- Seals a cast side cover on a robot's forearm against coolant, aiming at IP67.
- Datum: middle of the window's rear edge; x forward, z up.
- The window is 128 mm high with 26 mm rear corners. It is open at the front, where the joint ends at x 222 and a separate foam strip takes over.
- Ten M4 screws: x −11 at z ±36; x 17, 84, 152 and 203 at z ±70.
- The metal land reaches z ±77 beside the window. From x 202 to 221 the forearm's motor pocket cuts into its inner edge, as far as z ±69.5 at x 211.5. Behind the window the land narrows to about ±38 at x −28.
- The cover's faces are milled for a closed gap of 0.8 mm. No metal stop sets it.
- It comes off for inspection of the leads inside. 3,000 a year.

A flat joint with a 0.8 mm gap suits a sheet gasket. NBR stands oil and coolant, and 1 mm sheet is squeezed by a fifth when the cover is down. Only the rubber holds the cover off, so the screws are tightened evenly, a little at a time, until a feeler shows 0.8 mm at the edge. A steel-rule die cuts the outline and all ten holes in one stroke, so they keep their places.

The gasket is a U, because the window has no front edge to seal. Its two limbs run to x 222, where they meet the foam strip. Each limb is 11.5 mm wide, from the window's edge at 64 mm to 75.5 mm, just inside the metal.

The screw holes are 4.5 mm. They leave at least 3.75 mm of rubber toward the window and 3.25 mm outside, which seals eight of the screws on both sides. At the two front ones, at x 203, the motor pocket leaves only 1.15 mm of metal under the inner rubber, too little to trust for IP67. So those two get an M4 bonded seal washer, 4.5 x 7 x 1 mm, under the head: it keeps coolant from running down the screw, and the 3.25 mm of rubber outside keeps it from the hole along the joint. With 4 mm of cover under the head, an M4 x 12 screw still has 12 − 1 − 4 − 0.8 = 6.2 mm in the forearm's thread. The robot's model and parts list still lack both washers; they are to be added before the gasket is made. Behind the window the band widens to 28 mm and tapers with the cover, with 20 mm corner radii outside.

CAD program (OpenSCAD, mm):

```openscad
// Side gasket, drawn flat: the middle of the window's rear edge is at x 360, y 0, and y here is the brief's z.

$fn = 96;

CLEAR = 4.5;  // M4

MOTOR_X = 582;
WRIST_X = 636;
GASKET_SHEET = 1;
WINDOW_X = 360;
WINDOW_HALF = 64;

function grid(us, vs) = [for (u = us, v = vs) [u, v]];

SIDE_SCREWS = concat(grid([377, 444, 512, 563], [-70, 70]), grid([349], [-36, 36]));

module rounded(r) {
    offset(r = r) offset(delta = -r) children();
}

module oblong(u0, v0, u1, v1, r) {
    rounded(r) translate([u0, v0]) square([u1 - u0, v1 - v0]);
}

module pierce(places, diameter) {
    for (place = places)
        translate(place) circle(d = diameter);
}

module outline() {
    hull() {
        rounded(20)
            polygon([
                [332, -42], [360, -75.5], [MOTOR_X, -75.5],
                [MOTOR_X, 75.5], [360, 75.5], [332, 42]
            ]);
        // the corners at the motor end are nearly sharp
        for (side = [-1, 1])
            translate([MOTOR_X - 1, side * (75.5 - 1)]) circle(r = 1);
    }
}

module gasket() {
    linear_extrude(height = GASKET_SHEET)
        difference() {
            outline();
            oblong(WINDOW_X, -WINDOW_HALF, WRIST_X, WINDOW_HALF, 26);
            pierce(SIDE_SCREWS, CLEAR);  // the two screws at x 563 need bonded seal washers under their heads
        }
}

gasket();
```
